- Removable cover for the upper opening in the back of a machine's hollow iron column. Cables are tied inside, and the bare column is lifted by a sling through the opening.
- Datum: the opening's centre, on the column's milled back face.
- Opening: 140 mm wide and 400 mm high, with rounded ends.
- Column: 240 mm wide. The M5 threads for the cover lie 100 mm to each side and 235 mm above and below the centre.
- A terminal box's hood ends 277 mm below the centre.
- The cover keeps hands and dirt out. It carries no load and need not be oil-tight.
- Workshop air with some oil mist; opened only for service.
- Quantity: 120 a year, one per machine.

The face behind this cover is milled flat and supports it all round the opening, so a plain sheet needs no flanges or stiffening. It is 2 mm DC01, laser cut in one operation and powder coated.

At 230 x 500 mm, it overlaps the opening by 45 mm at each side and 50 mm at top and bottom. It stays 5 mm inside the column's sides, where no edge stands out to catch a sleeve, and 27 mm above the terminal box's hood. The corners are rounded to 6 mm.

Four 5.5 mm holes take the M5 screws, 15 mm in from the edges. The plate weighs 0.23 x 0.5 x 0.002 x 7,850 = 1.8 kg, so one person can hold it in place while driving the screws.

The part in FreeCAD (millimetres):

```python
"""Column hatch."""

import FreeCAD as App
import Part
from FreeCAD import Vector

CLEAR = {3: 3.4, 4: 4.5, 5: 5.5, 6: 6.6, 8: 9, 10: 11, 12: 13.5, 16: 17.5, 20: 22}  # ISO 273, medium

HATCH_W = 230
HATCH_H = 500
HATCH_SCREWS = [Vector(x, y, 2) for x in (-100, 100) for y in (-235, 235)]


def clear_holes(screws, size, grip):
    """Clearance holes under screws' heads."""
    return [Part.makeCylinder(CLEAR[size] / 2, grip, screw, Vector(0, 0, -1)) for screw in screws]


hatch = Part.makeBox(HATCH_W, HATCH_H, 2, Vector(-HATCH_W / 2, -HATCH_H / 2, 0))
corners = [e for e in hatch.Edges if e.BoundBox.ZLength > 1]
hatch = hatch.makeFillet(6, corners)
hatch = hatch.cut(clear_holes(HATCH_SCREWS, 5, 2))

result = hatch
Part.show(result)
```
